Please design the front lifting point for a bare diesel engine of about 1130 kg (estimate, to be weighed). Two eye bolts lift the rear. Assume the rear slings go slack and the whole 11.1 kN hangs here, leaning up to 10° sideways toward the engine's middle.

It mounts on the block's upright side wall. From the upper front M10 thread, with x rearward and z up, the other two threads are at (48, 0) and (0, -27).

Keep clear of these:
- a pad 4 mm proud of the wall, x = 15 to 102, top at z = -42, its corners rounded to 12 mm
- an injection pipe from x = 58 rearward, underside at z = 35, 14 mm out from the wall
- the cylinder head, 10 mm behind the wall's plane, up to z = 141
- an air hose 26 mm out, up to z = 146

The shackle, with a pin of up to 22 mm, needs free room on both sides of the eye. We build 60 engines a year, and this stays on them in a plant room.

A flat plate does this job: the wall is flat and the eye can stand above the front threads. It is laser-cut from 15.9 mm S355, and its three 11 mm bolt holes are drilled in a jig.

The 24 mm eye sits at z = 182. Its lower edge is then 29 mm above the head and 24 mm above the hose, so the shackle can straddle the plate.

The arm is 44 mm wide. Straight pull gives 11,100 / (20 × 15.9) = 35 MPa beside the eye. The sideways lean sets the thickness: 11.1 kN × sin 10° = 1.9 kN, acting 140 mm above the arm's foot, bends it with about 146 MPa. Plate half as thick would see four times that, well past the 355 MPa yield.

The foot's lower edge slopes to pass the raised pad by 6 mm. Its rear top corner stays about 8 mm under the injection pipe.

The part in CadQuery (millimetres):

```python
"""Engine lifting plate. For the bare engine alone; never lift it by this plate with a generator coupled on.

x runs rearward and z up, as in the brief, but the upper front thread is at x = -502, z = 444.
The wall's plane is y = 0, and the plate stands out from it toward -y.
"""

import cadquery as cq

T159 = 15.88
CLEAR = {4: 4.5, 5: 5.5, 6: 6.6, 8: 9, 10: 11, 12: 13.5, 16: 17.5, 24: 26}  # clearance holes

LIFTING_BOLTS = [(-502, 444), (-502, 417), (-454, 444)]

# x, z and corner radius
OUTLINE = [(-502, 394, 14), (-432, 440, 12), (-432, 470, 6), (-484, 476, 10), (-484, 650, 18), (-528, 650, 18), (-528, 476, 10), (-562, 470, 6)]

plate = cq.Workplane("XZ").polyline([p[:2] for p in OUTLINE]).close().extrude(T159)
for x, z, radius in OUTLINE:
    plate = plate.edges("|Y").edges(cq.selectors.NearestToPointSelector((x, -T159 / 2, z))).fillet(radius)

plate = plate.cut(cq.Workplane("XZ").center(-506, 626).circle(24 / 2).extrude(T159))
plate = plate.cut(cq.Workplane("XZ").pushPoints(LIFTING_BOLTS).circle(CLEAR[10] / 2).extrude(T159))

result = plate
```
